A water cannon turns about this fixed, upright hollow post, through which its water rises at up to 1.2 MPa. Heights count from the top of the 19 mm base flange, which has a 110.3 mm hole over a 100 mm waterway. The cannon's underside turns at 39 mm. Two bearings, 90 mm bore and 13 mm wide, start at 43 and 121 mm. A worm wheel of 88 mm bore, which must not turn, stands from 134 to 174 mm with an 8 × 7 × 32 mm key centred at 152 mm. Above it the cannon's 88 mm bore, sealed at 203 mm, ends at 211 mm and leads on at 74 mm. An M12 × 1.5 pressure sensor enters at 19 mm, opposite the key. The jet pushes sideways with 3.6 kN at 310 mm, and the water lifts the cannon with 7.3 kN through the upper bearing and the wheel's hub. The need is 150 a year.

The post is a stack of round seats with water inside, so it is turned from 304 bar, which resists the water and welds to the flange.

The bearings allow 90 mm outside. A 74 mm bore matches the passage above and leaves an 8 mm wall. At the lower bearing 3.6 kN gives about 940 N·m, or 24 MPa. Below, the bore widens in a cone to 100 mm, the width of the waterway. Between the two, the flange's wider hole leaves a recess 4 mm high and 5 mm deep.

A 110 mm spigot sinks 15 mm into the flange, and a 120 mm shoulder stands on it. Above that the diameters only fall: 98 mm as a stop for the lower bearing, 90.02 mm for both bearings, 87.9 mm for the wheel. Everything goes on from the top; the bearings, which are 0.02 mm tight, are warmed first.

At 174 mm a groove 1.7 mm deep takes a circlip. It holds wheel and bearings against the 7.3 kN, at about 16 MPa on the groove's edge. An O-ring groove at 203 mm closes the joint. The sensor's port has a milled flat seat in the thick base.

The part in FreeCAD (millimetres):

```python
"""Pan spigot. It stands along Z; the top of the base flange, from which the brief counts heights, is at z = 690."""

import FreeCAD as App
import Part
from FreeCAD import Vector

DECK = 690
DRUM_Z = 729
WORM_Z = 854
CASE_HEIGHT = 60
CASE_TOP = WORM_Z + CASE_HEIGHT / 2
PAN_BEARINGS_Z, PAN_SEAT, PAN_LAND, PAN_BORE, SPIGOT_TOP, PAN_SEAL_Z = (733, 811), 88, 87.5, 74, 900, 893  # angular-contact bearings, back to back
GAUGE_Z = 709
PAN_WHEEL_HUB = (-30, 10)
PAN_KEY = (8, 7, 32, WORM_Z - 12)
X, Z = Vector(1, 0, 0), Vector(0, 0, 1)


def section(*points):
    """Half section of a round piece, from corners (diameter, z). A third size is a chamfer."""
    corners = []
    spots = [Vector(p[0] / 2, 0, p[1]) for p in points]
    for k, p in enumerate(points):
        here, neighbours = spots[k], (spots[k - 1], spots[(k + 1) % len(spots)])
        corners += [here + (n - here).normalize() * p[2] for n in neighbours] if len(p) > 2 else [here]
    return Part.Face(Part.makePolygon(corners + corners[:1]))


def key_seat(d, key):
    """A seat of the key's own size, sunk on the +x side of a shaft to the depth of DIN 6885."""
    width, height, length, middle = key
    x, r = key_floor(d, key), width / 2
    bottom, top = middle - length / 2, middle + length / 2
    a, b = Vector(x, -r, bottom + r), Vector(x, r, bottom + r)
    c, e = Vector(x, r, top - r), Vector(x, -r, top - r)
    seat = Part.Wire([
        Part.Arc(a, Vector(x, 0, bottom), b).toShape(),
        Part.LineSegment(b, c).toShape(),
        Part.Arc(c, Vector(x, 0, top), e).toShape(),
        Part.LineSegment(e, a).toShape(),
    ])
    return Part.Face(seat).extrude(X * height)


def key_floor(d, key):
    return d / 2 - {6: 3.5, 7: 4, 8: 5, 9: 5.5}[key[1]]


GAUGE_PORT = Vector(-58.5, 0, GAUGE_Z)

low, high, clip = PAN_BEARINGS_Z[0], PAN_BEARINGS_Z[1] + 13, WORM_Z + PAN_WHEEL_HUB[1]
part = section((100, DECK - 15), (110, DECK - 15, 1), (110, DECK), (120, DECK), (120, DRUM_Z - 1, 1), (98, DRUM_Z - 1), (98, low), (90.02, low), (90.02, high - 1, 0.6), (PAN_SEAT - 0.1, high - 1),
               (PAN_SEAT - 0.1, clip), (84.5, clip), (84.5, clip + 3.15), (PAN_SEAT - 0.1, clip + 3.15), (PAN_SEAT - 0.1, CASE_TOP - 6), (PAN_LAND, CASE_TOP - 5), (PAN_LAND, PAN_SEAL_Z - 2.4),
               (82.4, PAN_SEAL_Z - 2.4), (82.4, PAN_SEAL_Z + 2.4), (PAN_LAND, PAN_SEAL_Z + 2.4), (PAN_LAND, SPIGOT_TOP, 1), (PAN_BORE, SPIGOT_TOP, 1), (PAN_BORE, DRUM_Z - 8)).revolve(Vector(0, 0, 0), Z, 360)
part = part.cut(key_seat(PAN_SEAT, PAN_KEY))
part = part.cut(Part.makeCylinder(23 / 2, 2, GAUGE_PORT - X * 2, X))
part = part.cut(Part.makeCylinder(12 / 2, 24, GAUGE_PORT, X))

result = part.removeSplitter()
Part.show(result)
```
